The gripper of a small robot is closed by a gear that turns a crank with 20 teeth of module 1.5, 20° pressure angle and no profile shift. The servo turns at most 180°, and the crank needs 56° plus a little over. The gear runs on a steel post 4.94 mm across and is driven by a clutch plate 2.5 mm thick that slips at 0.18 N m. From the plate's upper face, the crank lies between 1.1 and 4.1 mm, and the post ends at 10 mm under a 7 mm washer that presses on the gear with 190 N. The whole must pass an 18.5 mm hole. The distance to the crank's axis can still be set. One per gripper, 1,000 a year, greased, indoors.

Nine teeth turn 56 × 20/9 = 124° for the crank's travel, which leaves room for overrun. Unshifted, such a small gear fails: the crank's tips would reach 1.1 mm past the start of its involute. A profile shift of 0.3 modules, at 22.17 mm centres, cures this and gives a contact ratio of 1.16. The tips then measure 17.4 mm across and pass the hole.

I turn it from brass C360, which cuts cleanly and runs well on steel, ream the bore to 5 mm, hob the teeth and plate it with nickel, with the bore plugged so that bare brass runs on the post. The toothed part is 10 mm high to meet the washer. A hexagonal spigot, 7 mm across flats and 1.6 mm long, is pressed 0.03 mm tight into the clutch plate and carries the torque without a key. The bore guides over 11.6 mm in all. The tooth force is only 0.18 / 0.00675 = 27 N.

CAD program (CadQuery, mm):

```python
"""Pinion."""

from math import acos, cos, degrees, pi, radians, sin, tan
import cadquery as cq

LEAD_IN = 0.3  # chamfer on the teeth's upper end; the spigot's end has twice this
MODULE, CRANK_TEETH, PINION_TEETH, BACKLASH = 1.5, 20, 9, 0.08
SHIFT = {CRANK_TEETH: 0, PINION_TEETH: 0.3}
PINION_BORE = 5
PINION_H, SPIGOT_D, SPIGOT_AF, SPIGOT_H, SPIGOT_TIGHT = 10, 8.2, 7, 1.6, 0.03


def polar(radius, angle):
    return radius * cos(radians(angle)), radius * sin(radians(angle))


def half_tooth(teeth, radius):
    """Half the angle of an involute tooth at that radius, in degrees."""
    pitch_radius, pressure = MODULE * teeth / 2, radians(20)
    there = acos(min(1, pitch_radius * cos(pressure) / radius))
    thickness = MODULE * (pi / 2 + 2 * SHIFT[teeth] * tan(pressure)) - BACKLASH
    return degrees(thickness / 2 / pitch_radius + tan(pressure) - pressure - tan(there) + there)


def gear_radii(teeth):
    """Root, base, pitch and tip radius."""
    pitch = MODULE * teeth / 2
    return pitch - (1.25 - SHIFT[teeth]) * MODULE, pitch * cos(radians(20)), pitch, pitch + (1 + SHIFT[teeth]) * MODULE


def flank(teeth, radius, side):
    """A point on the flank of the gap that lies on +x."""
    return polar(radius, side * (180 / teeth - half_tooth(teeth, radius)))


def pinion_gap():
    """A gap of the nine-tooth pinion, with the root that the hob leaves."""
    root, base, pitch, tip = gear_radii(PINION_TEETH)
    start, waist, foot = base + 0.05, (root + 0.35, 0.78), (root, 0.45)
    return (
        cq.Workplane("XY")
        .moveTo(*foot)
        .threePointArc(waist, flank(PINION_TEETH, start, 1))
        .threePointArc(flank(PINION_TEETH, pitch + 0.5, 1), flank(PINION_TEETH, tip + 0.1, 1))
        .lineTo(tip + MODULE, 0)
        .lineTo(*flank(PINION_TEETH, tip + 0.1, -1))
        .threePointArc(flank(PINION_TEETH, pitch + 0.5, -1), flank(PINION_TEETH, start, -1))
        .threePointArc((waist[0], -waist[1]), (foot[0], -foot[1]))
        .close()
        .extrude(PINION_H)
    )


spigot_corner = (SPIGOT_AF + SPIGOT_TIGHT) / 2 / cos(radians(30))
spigot = (
    cq.Workplane("XY")
    .circle(SPIGOT_D / 2)
    .extrude(-SPIGOT_H)
    .faces("<Z")
    .edges()
    .chamfer(2 * LEAD_IN)
    .intersect(
        cq.Workplane("XY")
        .polyline([polar(spigot_corner, 60 * i) for i in range(6)])
        .close()
        .extrude(-SPIGOT_H)
    )
)

pinion = (
    cq.Workplane("XY")
    .circle(gear_radii(PINION_TEETH)[3])
    .extrude(PINION_H)
    .faces(">Z")
    .edges()
    .chamfer(LEAD_IN)
    .union(spigot)
)

gap = pinion_gap()
for i in range(PINION_TEETH):
    pinion = pinion.cut(gap.rotate((0, 0, 0), (0, 0, 1), (i + 0.5) * 360 / PINION_TEETH))

result = pinion.faces(">Z").workplane(origin=(0, 0, PINION_H)).hole(PINION_BORE)
```
